A motor pinion pulls a sled along rails to stretch a pair of springs. This part gives the pinion something to pull on. Positions run along the rails from the sled's lower edge.

- Pinion: module 2, 24 teeth, 20° pressure angle, 20 mm wide, from 4 to 24 mm above the sled's face. A 3 mm shim lies between sled and rack.
- Over the sled's travel the pinion's axis moves from 193 mm below the edge to 91 mm above it.
- The sled offers two M8 screws at 15 and 45 mm and two 6 mm dowels at 30 and 62 mm, all on one line, 34.5 mm from the pinion's axis.
- A fixed bronze slider, 42.1 mm from the pinion's axis, supports the back opposite the pinion.
- Pull: 1.0 kN rated, 1.8 kN at the motor's peak.
- Light grease, damp air, several strokes per test.
- 20 a year.

The sled is short and the travel is 284 mm, so most of the rack must hang out below the sled. It is 50 tooth pitches long, 314 mm, which leaves about 21 mm beyond the pinion at the lower end and 9 mm at the upper.

A 20 mm square bar puts the back 0.1 mm from the bronze slider. The teeth push the rack away with 1.8 × tan 20° = 0.66 kN, and the slider takes that right behind the pinion once the free length has bent by 0.1 mm. The bar left under the teeth has a section modulus of 20 × 15.5² / 6 = 801 mm³. It bends most when it just touches the slider, with the pinion 84 mm from the nearest screw: 655 × 84 / 801 = 69 MPa. The pull acts 10 mm off this bar's middle, which adds at most 18 N m or 23 MPa. C45 carries both together.

Tooth root stress at the peak is about 1800 / (19 × 2 × 0.48) = 99 MPa. C45 carries this without hardening, and it wears well against a steel pinion.

The holes lie 7.5 mm from the back, midway between it and the tooth roots, with 3.5 to 4 mm of wall. The dowels fix the position and could carry the pull alone: 1800 / 2 / 28 = 32 MPa.

Bright square bar is sawn to length and its teeth are milled. Cutting one side bows drawn bar, so it is straightened; the holes are then tapped and reamed.

The model, in CadQuery:

```python
"""Rack. Along y, teeth toward +x; x = 0 is its back. y = 0 is its lower end, 213.8 below the sled's lower edge, and z = 0 lies on the shim. It begins and ends in the middle of a tooth."""

import math
import cadquery as cq

def tan(degrees):
    return math.tan(math.radians(degrees))


CARRIAGE_L = 174
STROKE_END = 20
SLED_GAP = 8
PARK = 150
CARRIAGE_Y = STROKE_END + PARK
SLED_Y = CARRIAGE_Y + CARRIAGE_L + SLED_GAP
MODULE = 2
BACKLASH = 0.15
PINION_AT = (16, 289)
TOOTH_PITCH = math.pi * MODULE
RACK = 20
RACK_GAPS = 50
RACK_X = -26
RACK_SCREWS = (15, 45)
RACK_DOWELS = (30, 62)
RACK_L, RACK_Y, RACK_SCREW_X = RACK_GAPS * TOOTH_PITCH, PINION_AT[1] - 24 * TOOTH_PITCH, RACK_X + 7.5

SLED_RACK_HOLES, SLED_RACK_PINS = [[(RACK_SCREW_X, y) for y in ys] for ys in (RACK_SCREWS, RACK_DOWELS)]

pitch_line = RACK - MODULE
half = lambda x: TOOTH_PITCH / 4 + BACKLASH / 2 + (x - pitch_line) * tan(20)
root = pitch_line - 1.25 * MODULE

profile = [(0, 0), (RACK, 0)]
for k in range(RACK_GAPS):
    y = (k + 0.5) * TOOTH_PITCH
    profile += [(RACK, y - half(RACK)), (root, y - half(root)), (root, y + half(root)), (RACK, y + half(RACK))]
profile += [(RACK, RACK_L), (0, RACK_L)]

rack = cq.Workplane("XY").polyline(profile).close().extrude(RACK)
for d, places in (8, SLED_RACK_HOLES), (6, SLED_RACK_PINS):
    rack = (
        rack.faces(">Z")
        .workplane(origin=(0, 0, 0))
        .pushPoints([(x - RACK_X, SLED_Y + y - RACK_Y) for x, y in places])
        .hole(d)
    )

result = rack
```
